Needed: a nail file that also turns small screws with slots 0.6 mm wide, folding out of the back of a pocket tool.

Measure from the point midway between the tool's two pivots, x toward the tail, file shut. It swings 175° on a 2.9 mm post at (0, −5), in a layer 1.5 mm thick. A bar spring lies above the post and presses on it with about 42 N. It must come to rest 2.8 mm from the post's centre, both shut and open. Its end, 2 mm past the post and 1.3 mm deep, is the stop when open. When shut, the file may rest on this spring, whose edge is near y = −2.8 at x = 6 and y = −4.4 at x = 28.

The handle's back is at y = −9.6, and a fingernail has to find the file there. A plastic cover lies over the z = 0 face, 0.3 mm clear of it beyond x = 8. From x = 25 to x = 43 the cover ends at y = −7.8, and leaves the file bare from there to its back. Yearly need: 200,000, for sweaty hands.

One 1.5 mm blank of 420 stainless does both jobs: a 5 mm wide file, tapering at the end into a screwdriver. It is hardened to 54 HRC so that the teeth and the tip last.

The tang has two flats 2.8 mm from the post, a rounded end between them, and a shoulder for the spring's end. A small heel at x = 6.2 lands on the spring and stops the file when shut.

The z = 0 face carries 64 teeth, 0.1 mm deep at 0.4 mm pitch. They are straight and parallel, slanted 20°, so one stroke of a flat broach cuts them all before hardening; cutting them singly would be slow at this number.

The driver tip is 2.4 mm wide and ground at 6° on both faces to 0.5 mm, which enters a 0.6 mm slot about 0.5 mm deep before the taper stops it. The file stands 0.3 mm past the handle's back, with a ground groove for the fingernail.

The part in FreeCAD (millimetres):

```python
"""File."""

import math
import FreeCAD as App
import Part
from FreeCAD import Vector

PLAY = 0.1
TOOL_T = 1.5  # the file and its spring
PIVOT_Y = 5.0
SHORT_PIVOT = (0, PIVOT_Y)
LONG_PIVOT = (0, -PIVOT_Y)
PIVOT_D = 3.0
TOOL_SWING = 175
FLAT, SHUT_FALL, OPEN_FALL = 2.8, 0.5, 0.2  # from a pivot to its tang's flats, which fall away so that the spring bears on their corners
TANG_END, TOOL_TANG_END, TANG_R, SHOULDER = 2.9, 3.3, 1.1, 4.4
TIP_X = -2.0


def turned(corners, angle, about):
    """Corners (x, y, radius) that are given about a pivot, turned by an angle."""
    c, s = math.cos(math.radians(angle)), math.sin(math.radians(angle))
    return [(about[0] + x * c - y * s, about[1] + x * s + y * c, r) for x, y, r in corners]


def mirrored(corners):
    return [(x, -y, r) for x, y, r in reversed(corners)]


def tang(swing, pivot, end):
    """A tang whose spring lies below it: stop shoulder, the flat that holds it open, and the flat that holds it shut."""
    held_open = [(TIP_X - PLAY / 2, -SHOULDER, 0.3), (TIP_X - PLAY / 2, OPEN_FALL - FLAT, 0.4), (end, -FLAT, TANG_R)]
    held_shut = [(-TANG_END, -FLAT, TANG_R), (TANG_END, SHUT_FALL - FLAT, 3)]
    return turned(held_open, -swing, pivot) + turned(held_shut, 0, pivot)


WHEEL_OVER = 1.0  # the wheel's face runs on past the edge, so that a bevel at a plate's face sinks a groove
TOOL_TANG = tang(TOOL_SWING, SHORT_PIVOT, TOOL_TANG_END)
FILE_NAIL = ([(31, -8.4), (38, -8.4)], 0, -28)
FILE_Y, FILE_W, DRIVER_X, DRIVER_W, DRIVER_T = -7.4, 5.0, 45.0, 2.4, 0.5
KICK = (6.2, 2.65, 0.8)  # lands on the spring when the file is shut
DRIVER = [(40, FILE_Y - FILE_W / 2, 6), (DRIVER_X, FILE_Y - DRIVER_W / 2, 0.3), (DRIVER_X, FILE_Y + DRIVER_W / 2, 0.3), (40, FILE_Y + FILE_W / 2, 6)]
FILE = [*mirrored([*TOOL_TANG, KICK]), (5, FILE_Y - FILE_W / 2, 10), *DRIVER, (8, FILE_Y + FILE_W / 2, 1)]
DRIVER_EDGE = [(DRIVER_X, FILE_Y - FILE_W), (DRIVER_X, FILE_Y + FILE_W)]
FILE_BEVELS = [(DRIVER_EDGE, (TOOL_T + DRIVER_T) / 2, 6), (DRIVER_EDGE, (TOOL_T - DRIVER_T) / 2, -6), FILE_NAIL]
TOOTH_X, TOOTH_PITCH, TOOTH_COUNT, TOOTH_SLANT = 11.0, 0.4, 64, 20  # a fine, slanted cut for nails
GULLET, STROKE = [(0, 0), (0, 0.1), (0.35, 0)], 30.0  # a gullet's section, and how far the broach runs


def profile(corners):
    """A closed outline with rounded corners."""
    points = [Vector(x, y, 0) for x, y, _ in corners]
    arcs = []
    for i, (_, _, r) in enumerate(corners):
        corner = points[i]
        back = (points[i - 1] - corner).normalize()
        ahead = (points[(i + 1) % len(points)] - corner).normalize()
        half = back.getAngle(ahead) / 2
        start = corner + back * (r / math.tan(half))
        end = corner + ahead * (r / math.tan(half))
        middle = corner + (back + ahead).normalize() * (r / math.sin(half) - r)
        arcs.append((start, middle, end))
    edges = []
    for i, (start, middle, end) in enumerate(arcs):
        edges.append(Part.LineSegment(arcs[i - 1][2], start).toShape())
        edges.append(Part.Arc(start, middle, end).toShape())
    return Part.Wire(edges)


def prism(points, path):
    """A closed polygon, extruded along a path."""
    return Part.Face(Part.makePolygon([*points, points[0]])).extrude(path)


def bevel(edge, z, angle, thickness):
    """What a wheel takes from a plate on the left of an edge: from the top, or at a negative angle from below."""
    face = thickness + 0.1 if angle > 0 else -0.1
    slope = math.tan(math.radians(angle))
    start, end = [Vector(x, y, 0) for x, y in edge]
    path = end - start
    left = Vector(-path.y, path.x, 0).normalize()
    section = [(-WHEEL_OVER, z - WHEEL_OVER * slope), ((face - z) / slope, face), (-WHEEL_OVER, face)]
    return prism([start + left * x + Vector(0, 0, y) for x, y in section], path)


file = Part.Face(profile(FILE)).extrude(Vector(0, 0, TOOL_T))
file = file.cut(Part.makeCylinder(PIVOT_D / 2, TOOL_T, Vector(*LONG_PIVOT, 0)))
for ground in FILE_BEVELS:
    file = file.cut(bevel(*ground, TOOL_T))

slant = math.radians(TOOTH_SLANT)
along = Vector(math.cos(slant), math.sin(slant), 0)
across = Vector(math.sin(slant), -math.cos(slant), 0)
start = Vector(TOOTH_X, FILE_Y, 0) - across * (STROKE / 2)
broach = []
for k in range(TOOTH_COUNT):
    gullet = [start + along * (x + k * TOOTH_PITCH) + Vector(0, 0, y) for x, y in GULLET]
    broach.append(prism(gullet, across * STROKE))

result = file.cut(Part.makeCompound(broach))
Part.show(result)
```
